- Fixed skin between the root and the left dihedral hinge of a 44 g indoor glider.
- Datum: x outboard, with the hinge axis at x 68; y aft from the leading edge.
- Upper profile, shared with the outer panel, along the skin: 60 mm radius through 25°, 2 mm straight, 600 mm radius through 4.5°, straight to 96 mm.
- Root strip meets it at x −7.7 at both ends of the chord and −7.2 at the crest.
- Trailing edge: recessed by 2 mm over the middle 29 mm of the wing, across the root strip and on to x −0.8 here, where it runs out in a 4 mm radius.
- Outer panel: turns 26° down to 34° up from this skin, about a straight axis that lies 1.2 mm below its underside at 24 and 84 mm along the skin, and up to 1.9 mm between them; its edge starts 1.3 mm beyond the axis.
- Hinge rib: glued beneath, with lugs 4 mm long and 1.3 mm high at x 65.2 to 66.4, 40 and 70 mm along the skin.
- Two upright spars beneath, at y 19.6 and 76.5.
- Strut clip: 14 mm wide at x 7.5, gap 1.6 mm.
- Air load 34 Pa, in a pull-up at 3 g. 5 a year.

The clip's 1.6 mm gap and the low air load suit 1.5 mm foam sheet. It is laser cut and then cambered hot over a form. The profile curves one way only, so the sheet needs no stretching.

The outer edge stops at x 66.7, which mirrors the panel's edge. With the panel fully up the two upper edges still clear by a little over 0.4 mm. At the leading edge the skin droops some 5 mm below the axis, and there the lower edges close when the panel goes down. Straight edges would come within about 0.2 mm, so from y 22 forward this one draws back by up to 0.7 mm.

Two notches, 4.2 mm long, take the rib's lugs and place the skin along the chord; the lugs end 0.2 mm below the surface. The inner edge is slightly curved to follow the root strip. Next to the root strip the trailing edge is recessed by 2 mm.

The part in OpenSCAD (millimetres):

```openscad
// Left centre wing.

$fn = 96;

FOAM = 1.5; // polystyrene foam sheet
SKIN = 96; // unrolled, for a chord of 95
NOSE_R = 60; // drooped leading edge
NOSE_TURN = 25;
CREST = 2; // straight between the two radii
BACK_R = 600; // straight from here to the trailing edge
BACK_TURN = 4.5;
ENTRY = 23.7; // slope of the skin at the leading edge
VEE = 11; // fixed dihedral of the centre wing, and its radius at the root
ROOT_R = 80;
HALF_RUN = 68; // from the root radius to the hinge
RECESS_W = 30; // in the centre wing's trailing edge
RECESS_D = 2;
RECESS_R = 4;
HINGE_GAP = 2.6; // the edges clear by 0.4 at full dihedral
RELIEF = 0.7; // each side of the gap opens by this toward the leading edge
RELIEF_TO = 22;
PANEL_SPAN = 127.5; // hinge to tip
CUT_LEAN = 8; // about midway between the skin's slopes at the leading and trailing edges; the cut edges stand square to it
LUG_STATIONS = [40, 70];
LUG_W = 1.2;
LUG_L = 4;
GLUE_PLAY = 0.1;
RIB_IN = 1.6;
ARC_STEPS = 32;

function polar(at, length, degrees) = at + length * [cos(degrees), sin(degrees)];

NOSE_END = NOSE_R * NOSE_TURN * PI / 180;
BACK_START = NOSE_END + CREST;
BACK_END = BACK_START + BACK_R * BACK_TURN * PI / 180;

// Angle of the skin to the chord.
function slope(station) =
    let (back = min(max(station, BACK_START), BACK_END) - BACK_START)
    ENTRY - (min(station, NOSE_END) / NOSE_R + back / BACK_R) * 180 / PI;

// End of an arc that starts at a place with slope a and ends with slope b.
function bend(at, radius, a, b) = polar(at, 2 * radius * sin((a - b) / 2), (a + b) / 2);

// Place [y, z] on top of the skin; the leading edge is the origin and the chord lies along y.
function surface_at(station) =
    station <= NOSE_END ? bend([0, 0], NOSE_R, ENTRY, slope(station)) :
    station <= BACK_START ? polar(surface_at(NOSE_END), station - NOSE_END, slope(station)) :
    station <= BACK_END ? bend(surface_at(BACK_START), BACK_R, slope(BACK_START), slope(station)) :
    polar(surface_at(BACK_END), station - BACK_END, slope(station));

// Place [y, z] in the section, at a depth under the top of the skin.
function skin(station, depth = 0) = polar(surface_at(station), depth, slope(station) - 90);

// Section of a layer that follows the skin between two stations and two depths.
module band(start, end, top, bottom) {
    stations = [
        for (i = [0:ARC_STEPS]) start + (NOSE_END - start) * i / ARC_STEPS,
        for (i = [0:ARC_STEPS]) BACK_START + (BACK_END - BACK_START) * i / ARC_STEPS,
        end
    ];
    polygon([
        for (s = stations) skin(s, top),
        for (i = [len(stations) - 1:-1:0]) skin(stations[i], bottom)
    ]);
}

// Where a place in the section lies in the plan of a wing piece.
function plan_y(station, depth = FOAM / 2) =
    let (p = skin(station, depth))
    p[0] + p[1] * tan(CUT_LEAN);

CHORD = skin(SKIN)[0];

function heading(a, b) = atan2(b[1] - a[1], b[0] - a[0]);

// Points of an arc from a to b that turns by an angle on its way.
function arc(a, b, turn) = [
    for (i = [0:ARC_STEPS])
        let (part = turn / 2 * i / ARC_STEPS)
        polar(a, norm(b - a) * sin(part) / sin(turn / 2), heading(a, b) - turn / 2 + part)
];

// Plan of the edge at which the left half meets the root strip; glue fills the V under it.
function seam() =
    let (
        p = [for (s = [0, NOSE_END / 2, NOSE_END, SKIN])
            [-(ROOT_R - skin(s)[1]) * tan(VEE / 2), plan_y(s, 0)]],
        nose_turn = 2 * (heading(p[1], p[2]) - heading(p[0], p[1])),
        tangent = heading(p[0], p[2]) + nose_turn / 2,
        nose = arc(p[0], p[2], nose_turn),
        back = arc(p[2], p[3], 2 * (heading(p[2], p[3]) - tangent))
    )
    concat(nose, [for (i = [1:ARC_STEPS]) back[i]]);

module lug_notches(hinge_x) {
    width = 2 * (RIB_IN + LUG_W);
    for (station = LUG_STATIONS) {
        front = plan_y(station - LUG_L / 2 - GLUE_PLAY);
        back = plan_y(station + LUG_L / 2 + GLUE_PLAY);
        translate([hinge_x - width / 2, front])
            square([width, back - front]);
    }
}

// Outline of the centre wing's left half on its chord plane, from the root strip to the hinge.
module centre_plan() {
    end = HALF_RUN - HINGE_GAP / 2;
    difference() {
        polygon(concat(seam(), [[end, CHORD], [end, RELIEF_TO], [end - RELIEF, 0]]));
        translate([-ROOT_R * sin(VEE), CHORD - RECESS_D])
            offset(r = RECESS_R)
                translate([RECESS_R - RECESS_W / 2, RECESS_R])
                    square([RECESS_W - 2 * RECESS_R, 2 * RECESS_R]);
        lug_notches(HALF_RUN);
    }
}

intersection() {
    rotate([90, 0, 90])
        linear_extrude(height = 2 * (PANEL_SPAN + 3), center = true)
            band(-3, SKIN + 3, 0, FOAM);
    // the cut edges lean toward the leading edge as they rise
    multmatrix([
        [1, 0, 0, 0],
        [0, 1, -tan(CUT_LEAN), 0],
        [0, 0, 1, 0],
        [0, 0, 0, 1]
    ])
        linear_extrude(height = 2 * NOSE_R, center = true)
            centre_plan();
}
```
